Between neighbouring cylinders of a scrap grapple there is a gap of about 13 mm at mid-height, where scrap can wedge against the central column. A guard covers each of the five gaps.

- It seats on the edge of a 3 mm rib that stands out from the column. From the rib's knee, the upper edge runs 23 mm upward, leaning inward by 20.5°; the lower edge runs about 16.5 mm downward, leaning inward by 17.5°.
- The rib's upper edge has two M1.6 threads, 4.2 and 11.8 mm above the start of the knee.
- At the guard's foot, moving tine parts leave a space about 15 mm wide.
- It takes knocks from swinging scrap and no steady load.
- It must come off with a hand key to reach the cylinders.
- Damp, grit, outdoor use. 1,000 a year.

One fold does the whole job: 20.5° and 17.5° add up to a 38° bend, and both flanges then lie along the rib. I laser-cut the guard from 1 mm stainless 304 and fold it once, with an inside radius equal to the thickness.

It is widest at the fold, 20.4 mm, so it overlaps the 13 mm gap on both sides. It narrows to 14 mm at the top and to 7.6 mm at the foot, which leaves over 3 mm to the moving parts on each side there. The flanges are 28 and 19.5 mm long and cover the ends of the rib. Their free corners are rounded to 0.8 mm for the hands.

Two 1.8 mm holes take the M1.6 screws from outside, so a bent guard comes off with a hand key. The lower flange also has two 1.3 mm holes. Paint covers the sheet.

The part in build123d (millimetres):

```python
"""Guard, with its upper flange laid flat: the knee starts at y = 0, up the rib is -y, and z points from the outer face in toward the rib."""

from build123d import *

SMALL_CLEAR = 1.8
GUARD_T = 1
GUARD_TOP_W, GUARD_W, GUARD_FOOT_W, GUARD_CORNER = 14, 20.4, 7.6, 0.8
GUARD_UP, GUARD_UP_LEAN, GUARD_DOWN, GUARD_DOWN_LEAN = 28, 20.5, 19.5, 17.5
GUARD_SCREWS = (4.2, 11.8)
GUARD_HOLE, GUARD_HOLE_SPAN, GUARD_HOLE_AT = 1.3, 5.8, 14
GUARD_FOLD = GUARD_UP_LEAN + GUARD_DOWN_LEAN


def folded(first, second, thickness, angle, start, end):
    """Two flanges, each drawn from y = 0 outward, on a bend along x whose inside radius is one thickness."""
    hinge = Axis((0, 0, 2 * thickness), (1, 0, 0))
    with BuildPart() as sheet:
        extrude(first.mirror(Plane.XZ), thickness, dir=(0, 0, 1))
        with BuildSketch(Plane.XZ):
            with Locations((start, 0)):
                Rectangle(end - start, thickness, align=Align.MIN)
        revolve(axis=hinge, revolution_arc=angle)
        extrude(second.rotate(hinge, angle), thickness, dir=Vector(0, 0, 1).rotate(Axis.X, angle))
    return sheet.part


def guard_flange(length, end, holes, size):
    with BuildSketch() as flange:
        Polygon((-GUARD_W / 2, 0), (GUARD_W / 2, 0), (end / 2, length), (-end / 2, length), align=None)
        fillet(flange.vertices().group_by(Axis.Y)[-1], GUARD_CORNER)
        with Locations(*holes):
            Circle(size / 2, mode=Mode.SUBTRACT)
    return flange.sketch


def guard_flanges():
    return (guard_flange(GUARD_UP, GUARD_TOP_W, [(0, at) for at in GUARD_SCREWS], SMALL_CLEAR),
            guard_flange(GUARD_DOWN, GUARD_FOOT_W, [(side * GUARD_HOLE_SPAN / 2, GUARD_HOLE_AT) for side in (-1, 1)], GUARD_HOLE))


result = folded(*guard_flanges(), GUARD_T, GUARD_FOLD, -GUARD_W / 2, GUARD_W / 2)
```
